This is the pressure shell of a 2 inch vacuum breaker: water enters from below, passes a spring-loaded check and leaves sideways at 90 degrees, outdoors, at up to 10.3 bar and 60 °C for months. Measured from the crossing of the pipe axes, the check's 68 mm rubber disc lands 7 mm below, and legs under it need a 56 mm bore; a support with three arms 120 degrees apart stands 51 mm above, on feet 7 mm high and 3.4 mm thick that reach a radius of 55 mm and must not turn; the cover closes at 64 mm with six 1/4-20 UNC bolts on a 151 mm circle, a spigot 113.8 mm across and 5.8 mm long, and a 117.1 x 3.53 mm O-ring. Both ends take 2 NPT nipples, and 1/4 NPT test cocks tap the water before and after the check. We need 6,000 a year.

The passages turn a corner inside a closed shell, so the body is sand cast in phosphor bronze with cores, then turned, milled and tapped. The mould parts through both pipe axes. The four slanted bolt lugs run straight back along the draw, so the pattern comes out.

Walls are 4.5 mm: 1.03 MPa × 61 / 4.5 gives only 14 MPa of hoop stress. A 5 mm deck separates inlet from outlet and carries the seat, a turned bead 0.5 mm wide that a light spring can seal. A rounded hollow outside the bead gives the disc a bed under back pressure.

The joint's rebate is 2.8 mm deep and squeezes the O-ring 21%. Its lugs are about 11 mm thick, 1.7 bolt diameters of thread. Three slots, 4 mm wide and 6 mm deep, keep the support's feet from turning. Hexagons 70 mm across flats at both ports give a wrench its hold, and at least 4 mm of wall stays outside the thread reliefs. Round bosses, 22 mm across, carry the cocks.

CAD program (CadQuery, mm):

```python
"""Body."""

from math import cos, hypot, radians, sin
import cadquery as cq

PIPE_D, PIPE_PITCH, PIPE_GAUGE_D, PIPE_TAPER = 60.3, 25.4 / 11.5, 58.325, 1 / 16
PIPE_HEIGHT = 0.76 * PIPE_PITCH
PIPE_DEPTH, PIPE_RUN_OUT, RELIEF_DEPTH, RELIEF_R, HEX_AF = 19.5, 20.7, 22.5, 30.5, 70
PIPE_THREAD_D = PIPE_GAUGE_D + PIPE_HEIGHT - PIPE_RUN_OUT * PIPE_TAPER  # cut with the taper, from 60 at the face; drawn parallel, at the major diameter of its deep end
PORT_D = 13.3
PORT_DEPTH = 12
PORT_DRILL = 11.1
BOLT_D = 6.35
INLET_Z, OUTLET_X, JOINT_Z, HEX_L = -61, -76, 64, 18
BOWL_R, BOWL_Z, BELLY_R, WAIST_R, BOWL_TURN, BRANCH_R = 61, 45, 95, 85, 31.5, 34.5
FLANGE_R, FLANGE_T, BOLT_CIRCLE_R, LUG_R, BOLTS = 65, 11, 75.5, 7.5, 6
COCK_PLACES, COCK_BOSS_D = [(47, -21), (68, 21)], 22  # x and z of each boss's face
ARROW = [(-3, -27), (3, -27), (3, -15), (6, -15), (0, -5), (-6, -15), (-3, -15)]
WALL, DECK_T, DECK_Z, DIVIDER_X = 4.5, 5, -10, -34  # the divider stands on the outlet's floor, outside the bowl's waist
SEAT_Z, SEAT_R, SEAT_CROWN_R, SEAT_SWEEP_R, SEAT_FALL = -7, 28, 32, 8, 0.6  # a bead 0.5 wide seals; under back pressure the disc beds on the sweep round it
REGISTER_R, REGISTER_Z, GROOVE_R, GROOVE_DEPTH = 57, 57, 62.3, 2.8
ARMS, SUPPORT_R, SUPPORT_W, SLOT_Z, SLOT_W, SLOT_END_R = 3, 49, 14, 51, 4, 56.5
BAND_R = 43


def profile(*corners, y=0):
    """A closed outline through (x, z), parallel to the XZ plane."""
    return cq.Workplane("XZ", origin=(0, y, 0)).polyline(corners).close()


def core_of(outline):
    """The round solid between an outline and the z axis."""
    return profile((0, outline[0][1]), *outline, (0, outline[-1][1])).revolve()


def disc(x, z, d):
    """A circle facing along x, centred on (x, 0, z)."""
    return cq.Workplane("YZ", origin=(x, 0, z)).circle(d / 2)


def pipe_port(face, way):
    """Outline of a female pipe thread and its relief, from the face inward."""
    r, mouth = PIPE_THREAD_D / 2, PIPE_D / 2 + 0.5
    return [(radius, face + way * depth) for radius, depth in [(mouth, 0), (r, mouth - r), (r, PIPE_DEPTH), (RELIEF_R, PIPE_DEPTH), (RELIEF_R, RELIEF_DEPTH)]]


def cast_hexagon(length):
    """Spanner flats from z = 0 up; the back slopes, for draft."""
    return (
        cq.Workplane("XY")
        .polygon(6, HEX_AF / cos(radians(30)))
        .extrude(length + 1)
        .edges("|Z")
        .fillet(2)
        .intersect(core_of([(BAND_R, 0), (BAND_R, length - 1.5), (BRANCH_R - 3, length + 1)]))
    )


BOLT_PLACES = [(BOLT_CIRCLE_R * cos(radians(360 / BOLTS * k)), BOLT_CIRCLE_R * sin(radians(360 / BOLTS * k))) for k in range(BOLTS)]


def flange(z, thickness):
    """The bolted joint, from z down; the slanted lugs run straight back so that the pattern draws along y"""
    plate = cq.Workplane("XY", origin=(0, 0, z)).circle(FLANGE_R).extrude(-thickness)
    plate = plate.union(cq.Workplane("XY", origin=(0, 0, z)).slot2D(2 * (BOLT_CIRCLE_R + LUG_R), 2 * LUG_R).extrude(-thickness))
    for x, y in BOLT_PLACES[1:3] + BOLT_PLACES[4:]:
        out = 1 if y > 0 else -1
        lug = (
            cq.Workplane("XY", origin=(0, 0, z))
            .moveTo(x + LUG_R, y)
            .threePointArc((x, y + out * LUG_R), (x - LUG_R, y))
            .lineTo(x - LUG_R - 0.6, y - out * 25)
            .lineTo(x + LUG_R + 0.6, y - out * 25)
            .close()
            .extrude(-thickness)
        )
        plate = plate.union(lug)
    return plate.edges("|Z").filter(lambda e: abs(hypot(e.Center().x, e.Center().y) - FLANGE_R) < 0.01).fillet(3)


def bowl(inset=0):
    turn = radians(BOWL_TURN)
    belly_x = BOWL_R - BELLY_R
    belly_end = (belly_x + (BELLY_R - inset) * cos(turn), BOWL_Z - (BELLY_R - inset) * sin(turn))
    waist_end = (belly_x + (BELLY_R + WAIST_R) * cos(turn) - WAIST_R - inset, BOWL_Z - (BELLY_R + WAIST_R) * sin(turn))
    return (
        cq.Workplane("XZ")
        .moveTo(0, JOINT_Z)
        .lineTo(BOWL_R - inset, JOINT_Z)
        .lineTo(BOWL_R - inset, BOWL_Z)
        .tangentArcPoint(belly_end, relative=False)
        .tangentArcPoint(waist_end, relative=False)
        .lineTo(waist_end[0], INLET_Z)
        .lineTo(0, INLET_Z)
        .close()
        .revolve()
    )


def body_outside():
    arrow = profile(*ARROW).extrude(BOWL_R).intersect(bowl(-1))
    rim = flange(JOINT_Z, FLANGE_T + 1).intersect(
        core_of([(BOWL_R - 1, JOINT_Z - FLANGE_T - 0.8), (BOLT_CIRCLE_R + 10, JOINT_Z - FLANGE_T + 0.8), (BOLT_CIRCLE_R + 10, JOINT_Z)])
    )
    part = bowl().union(disc(0, 0, 2 * BRANCH_R).extrude(OUTLET_X))
    part = part.edges("%BSPLINE").fillet(4)
    part = part.union(cast_hexagon(HEX_L).translate((0, 0, INLET_Z)))
    part = part.union(cast_hexagon(HEX_L).rotate((0, 0, 0), (0, 1, 0), 90).translate((OUTLET_X + 2, 0, 0)))
    part = part.union(rim)
    for x, z in COCK_PLACES:
        part = part.union(disc(x, z, COCK_BOSS_D).extrude(-x / 2))
    return part.union(arrow)


def inlet_room():
    """The cored passage under the deck that carries the check seat."""
    deck, foot, bore = DECK_Z - DECK_T, INLET_Z + RELIEF_DEPTH, PIPE_THREAD_D / 2 - 0.1
    under_deck = (
        profile(
            (DIVIDER_X + DECK_T, deck),
            (BOWL_R, deck),
            (BOWL_R, INLET_Z - 1),
            (DIVIDER_X, INLET_Z - 1),
            (DIVIDER_X, foot),
            (DIVIDER_X + DECK_T, foot + 2 * DECK_T),
            y=BOWL_R,
        )
        .extrude(2 * BOWL_R)
        .edges(cq.selectors.NearestToPointSelector((DIVIDER_X + DECK_T, 0, deck)))
        .fillet(3)
    )
    room = bowl(WALL).intersect(under_deck)
    room = room.cut(profile((bore, INLET_Z), (BRANCH_R, INLET_Z), (BRANCH_R, foot + 14), (bore, foot - 3)).revolve())  # thicker at the thread
    x, z = COCK_PLACES[0]
    return room.cut(disc(x, z, COCK_BOSS_D).extrude(-(PORT_DEPTH + 3)))


def outlet_room():
    """The cored passage over the deck, and on past the divider to the outlet."""
    bore = PIPE_THREAD_D / 2 - 0.1
    below = (
        profile((DIVIDER_X, DECK_Z), (BOWL_R, DECK_Z), (BOWL_R, INLET_Z - 1), (DIVIDER_X, INLET_Z - 1), y=BOWL_R)
        .extrude(2 * BOWL_R)
        .edges(cq.selectors.NearestToPointSelector((DIVIDER_X, 0, DECK_Z)))
        .fillet(1.5)
    )
    room = bowl(WALL).union(disc(0, 0, 2 * bore).extrude(OUTLET_X))  # over the deck the outlet runs on into the bowl
    room = room.cut(below)
    room = room.cut(core_of([(SEAT_CROWN_R + 1, DECK_Z - 1), (SEAT_CROWN_R, SEAT_Z)]))
    for k in range(ARMS):
        room = room.cut(support().rotate((0, 0, 0), (0, 0, 1), 360 / ARMS * k))
    return room


def support(top=REGISTER_Z):
    return profile(
        (SUPPORT_R, top), (SUPPORT_R, SLOT_Z - 4), (REGISTER_R + 1, SLOT_Z - 13), (REGISTER_R + 1, top), y=SUPPORT_W / 2
    ).extrude(SUPPORT_W)


BODY_MOUTH = [(GROOVE_R, JOINT_Z), (GROOVE_R, JOINT_Z - GROOVE_DEPTH), (REGISTER_R + 0.5, JOINT_Z - GROOVE_DEPTH), (REGISTER_R, JOINT_Z - GROOVE_DEPTH - 0.5), (REGISTER_R, REGISTER_Z)]
SEAT_BORE = [(SEAT_R + 0.5, SEAT_Z), (SEAT_R, SEAT_Z - 0.5), (SEAT_R, DECK_Z - DECK_T - 4)]

part = body_outside().cut(inlet_room()).cut(outlet_room())
for outline in (BODY_MOUTH, SEAT_BORE, pipe_port(INLET_Z, 1)):
    part = part.cut(core_of(outline))
part = part.cut(core_of(pipe_port(OUTLET_X, 1)).rotate((0, 0, 0), (0, 1, 0), 90))
part = part.cut(cq.Workplane("XZ").moveTo(SEAT_CROWN_R, SEAT_Z - SEAT_FALL + SEAT_SWEEP_R).circle(SEAT_SWEEP_R).revolve())
part = part.cut(
    cq.Workplane("XY", origin=(0, 0, SLOT_Z))
    .polarArray(SLOT_END_R - 8, 0, 360, ARMS)
    .slot2D(16, SLOT_W)
    .extrude(REGISTER_Z - SLOT_Z)
)
part = part.cut(
    cq.Workplane("XY", origin=(0, 0, JOINT_Z))
    .pushPoints(BOLT_PLACES)
    .circle(BOLT_D / 2)
    .extrude(-(FLANGE_T + 2))
)
for x, z in COCK_PLACES:
    for d, depth in ((PORT_D, PORT_DEPTH), (PORT_DRILL, 18)):
        part = part.cut(disc(x, z, d).extrude(-depth))

result = part
```
